Cover for the battery bay of a pallet truck, opened by hand, with a place on top for papers.

- Datum: the hinge axis, across the truck at the bay's rear.
- Seat: the top edges of two side plates, 800 over their outsides. They slope down at 12.8° going forward and run past the mast.
- Mast: 690 wide, its nearest face 212 in front of the axis, measured level. The lid must also close the gaps beside it.
- Bay: from 16 to 204 in front of the axis.
- Hinges: four, centred 90 and 270 either side of the middle. Each has two M4 holes 36 apart, 18 from the axis. The face of the lid's leaf is 4 in front of the axis, and a 1 mm gasket goes between it and the lid. They open to 115°.
- Uprights stand just outside the side plates' outer faces.
- Load: papers, tools, a leaning hand.
- 200 a year.

At 200 a year, a large shallow cover suits vacuum forming, which needs only one tool. I use 3 mm ABS, formed over a raised tool, with walls leaning 5° so that it comes off.

The lid is 796 wide, which keeps it 2 mm inside the uprights as it swings. A notch 716 wide is routed out for the mast, with 13 mm to spare at each side. In the middle the lid reaches 200 forward from the axis, and its two ends run on to 275 beside the mast.

The walls are 38 high. A tray 7 deep, with a bay 3 deeper in front, holds papers; its steps also stiffen the flat top. There is a round boss in the tray. Top edges are rounded to 8 and the corners to 22, so the sheet isn't drawn thin there.

The rear wall takes the hinges, in eight 4.5 mm holes drilled after forming.

The notch leaves the lid's front edge bare for 716, and the tray's step gives the strip along it only about 3,000 mm⁴. In ABS of 2,200 MPa, a hand of 200 N in the middle would bend that strip by 200 × 716³ / (48 × 2,200 × 3,000) = 232 mm; the rest of the sheet helps, but not nearly enough. So a steel angle is glued under this edge: 770 long, so that it reaches 27 past the notch at both ends, 12 wide, 25 deep and 3 thick. It is stock angle of 25 × 25 × 3 with one leg cut down, as the sheet is flat for only 13.8 in front of the tray's step. With about 6,300 mm⁴ it bends by 200 × 770³ / (48 × 210,000 × 6,300) = 1.4 mm under the same hand.

The glue is an elastic polyurethane, 1 thick, because over 20 °C the ABS outgrows the steel by 0.6 at each end. Past the notch the angle hangs from 27 × 12 of glue at each end; even the whole 200 N on one of them is only 0.6 MPa. The angle is a separate steel piece, cut to the sizes above; the model below is the lid alone, with the flat strip that the angle is glued to.

The part in CadQuery (millimetres):

```python
"""Lid, drawn level: the side plates' top edges lie on z = 0. In place it is turned 12.8 degrees about the hinge axis, front down."""

import math
import cadquery as cq

CLEAR = {3: 3.4, 4: 4.5, 5: 5.5, 6: 6.6, 8: 9, 10: 11, 12: 13.5, 16: 17.5}  # ISO 273 medium
LID_HALF = 398
LID_LEN = 275
LID_H = 38
LID_T = 3
LID_DRAFT = 5
LID_NOTCH = (358, -200)  # half its width, and y of the edge that the steel angle is glued under
LID_BOSS, LID_BAY = (-118, 64), (-235, 234)  # y and diameter of the round boss in its tray, and of the bay in front of that
HINGE_R, HINGE_XS, HINGE_HOLE, HINGE_PAD = 4, (-270, -90, 90, 270), 18, 1
LID_BACK = HINGE_R + HINGE_PAD
LEAF_HOLES = (-18, 18)
HINGE_SCREWS = [x + a for x in HINGE_XS for a in LEAF_HOLES]


def polar(r, angle):
    return r * math.cos(math.radians(angle)), r * math.sin(math.radians(angle))


def window(u0, u1, v0, v1, r, z=0):
    """A rounded rectangle between these sides, at height z."""
    sketch = cq.Sketch().rect(abs(u1 - u0), abs(v1 - v0)).vertices().fillet(r)
    return sketch.moved(cq.Location(((u0 + u1) / 2, (v0 + v1) / 2, z)))


def bay(r, edge, z):
    """The part of the bay's circle behind a straight edge at y = edge, at height z."""
    v = edge - LID_BAY[0]
    u = math.sqrt(r**2 - v**2)
    sketch = cq.Sketch().segment((-u, v), (u, v)).arc((u, v), (0, r), (-u, v)).assemble()
    return sketch.moved(cq.Location((0, LID_BAY[0], z)))


def lid_body(inset):
    """The lid's outside, or its inside one wall further in. The hinge axis is x; the lid reaches toward -y."""
    back, wall = -LID_BACK / math.cos(math.radians(LID_DRAFT)), inset / math.cos(math.radians(LID_DRAFT))
    top, grow = LID_H - inset, inset * 0.4
    body = (
        cq.Workplane("XY")
        .placeSketch(window(wall - LID_HALF, LID_HALF - wall, wall - LID_LEN, back - wall, 22 - wall))
        .extrude(top, taper=LID_DRAFT)
        .faces(">Z")
        .edges()
        .fillet(8 - inset)
    )
    # the tray for papers
    tray = (
        cq.Workplane("XY")
        .placeSketch(
            window(-355 - grow, 355 + grow, -178 - grow, -42 + grow, 30 + grow, top - 7),
            window(-362 - grow, 362 + grow, -185 - grow, -35 + grow, 37 + grow, top),
        )
        .loft()
    )
    recess = (
        cq.Workplane("XY")
        .placeSketch(
            bay(LID_BAY[1] / 2 + grow, -172 - grow, top - 10),
            bay(LID_BAY[1] / 2 + grow + 3, -172 - grow - 3, top - 7),
        )
        .loft()
    )
    boss = cq.Solid.makeCone(
        LID_BOSS[1] / 2 + 3 - grow, LID_BOSS[1] / 2 - 7 - grow, 10, cq.Vector(0, LID_BOSS[0], top - 10)
    )
    return body.cut(tray).cut(recess).union(cq.Workplane(obj=boss))


def lid_back(up, inward=0):
    """y and z on the lid's back wall, that far up from the hinge axis and in from its outside."""
    sin, cos = math.sin(math.radians(LID_DRAFT)), math.cos(math.radians(LID_DRAFT))
    return -(LID_BACK + inward) * cos - up * sin, up * cos - (LID_BACK + inward) * sin


LID_OUT = (0, *polar(1, LID_DRAFT))

# the mast stands here
notch = (
    cq.Workplane("XY")
    .placeSketch(window(-LID_NOTCH[0], LID_NOTCH[0], -LID_LEN - 20, LID_NOTCH[1], 10))
    .extrude(LID_H)
)

screw_holes = (
    cq.Workplane(cq.Plane(origin=(0, *lid_back(HINGE_HOLE, 5)), xDir=(1, 0, 0), normal=LID_OUT))
    .pushPoints([(x, 0) for x in HINGE_SCREWS])
    .circle(CLEAR[4] / 2)
    .extrude(6)
)

result = lid_body(0).cut(lid_body(LID_T)).cut(notch).cut(screw_holes)
```
